A car door latch has a claw and a pawl, each turning on a fixed pivot between two steel plates. This part is that pivot, and it also ties the plates together. Depths are from the face plate's outer surface.

- Face plate: 0 to 2.5 mm. Back plate: 21.5 to 23.5 mm. Both have 6.5 mm holes.
- The claw or pawl lies at 4 to 9 mm, with an 8.2 mm bore, and must not rub on the face plate.
- On the pawl's pivot a sleeve with an 8.1 mm bore also turns, from 9.2 to 21.3 mm.
- Load: 5.9 kN sideways at 6.5 mm depth, without parting.
- Nothing may stand more than 1 mm before the face plate or 1.5 mm behind the back plate.
- The chamber gets wet.
- Two per latch, 400,000 a year.

The claw sits close to the face plate, so the pivot works as a beam loaded near one end: 5.9 kN × 5.25 × 16 / 21.25 = 23.3 Nm. On an 8 mm shank that is about 465 MPa. I use 23MnB4, cold headed, with the shank induction hardened. The ends stay soft, because they are riveted over the plates.

Each end is a 6.5 mm tenon, closed to a 10 mm head only 0.7 mm high, which keeps within the room on both sides. The front tenon carries 4.4 kN, or 134 MPa in shear. The shoulders stand 19 mm apart and set the plates' distance.

At the front an 11 mm collar runs from the plate to 3.9 mm. It gives the plate a broad seat and keeps the claw or pawl at least 1.4 mm off it. Zinc plating protects the steel in the wet chamber.

The model, in FreeCAD:

```python
"""Pivot rivet."""

import FreeCAD as App
import Part
from FreeCAD import Vector

SHEET = 2
PLATE_T = 2.5
HEAD_H = 0.7
COLLAR_Y = 3.9
BACK_Y = 21.5
PIVOT_D = 8
PIVOT = [(6.5, PLATE_T), (11, COLLAR_Y), (PIVOT_D, BACK_Y), (6.5, BACK_Y + SHEET)], 10, 10

steps, foot, top = PIVOT

stud = Part.makeCylinder(foot / 2, HEAD_H, Vector(0, 0, -HEAD_H))

begin = 0
for d, end in steps:
    stud = stud.fuse(Part.makeCylinder(d / 2, end - begin, Vector(0, 0, begin)))
    begin = end

stud = stud.fuse(Part.makeCylinder(top / 2, HEAD_H, Vector(0, 0, begin))).removeSplitter()

rims = [e for e in stud.Edges
        if min(abs(e.CenterOfMass.z + HEAD_H), abs(e.CenterOfMass.z - begin - HEAD_H)) < 1e-4]
result = stud.makeFillet(0.5, rims)
Part.show(result)
```
